A double gear turns on a fixed 2.5 mm steel pin between two plates that stand 17 mm apart. It is 6 mm long and belongs in the middle. We want one spacer, used on both sides of it, that keeps it there with about 0.2 mm of end play in all.

On one side the spacer touches the small end of the gear, whose tooth roots lie on a 4.15 mm circle. A neighbouring wheel of 7.8 mm tip radius turns 10 mm away from the pin and passes the other spacer.

The thrust is slight, the gear turns at up to 850 rpm, and everything is greased. Quantity: 200,000 a year.

The length follows from the gap: (17 − 6 − 0.2)/2 = 5.4 mm.

The neighbouring wheel limits the outside. Its tips come within 2.2 mm of the pin's axis, so a diameter of 3.8 mm leaves 0.3 mm. It also stays inside the 4.15 mm root circle, so the spacer rubs on the gear's solid face and not on its teeth.

The bore is 2.6 mm, which drops freely over the pin and leaves a 0.6 mm wall. One end has a 0.3 mm lead-in to find the pin.

Free-cutting brass turns quickly from bar, and it runs kindly against a steel gear in grease. Tumbling takes off the burrs, which matters because the ends are the working faces. As the same piece serves both sides, the assembler can't mix them up.

The part in CadQuery (millimetres):

```python
"""Long sleeve."""

import cadquery as cq

LEAD_IN = 0.3
GEAR_BORE_D = 2.6
SLEEVE_D = 3.8
LONG_SLEEVE_L = 5.4

length = LONG_SLEEVE_L

tube = (
    cq.Workplane("XY")
    .circle(SLEEVE_D / 2)
    .extrude(length)
    .faces("<Z")
    .workplane()
    .cskHole(GEAR_BORE_D, GEAR_BORE_D + 2 * LEAD_IN, 90)
)

result = tube
```
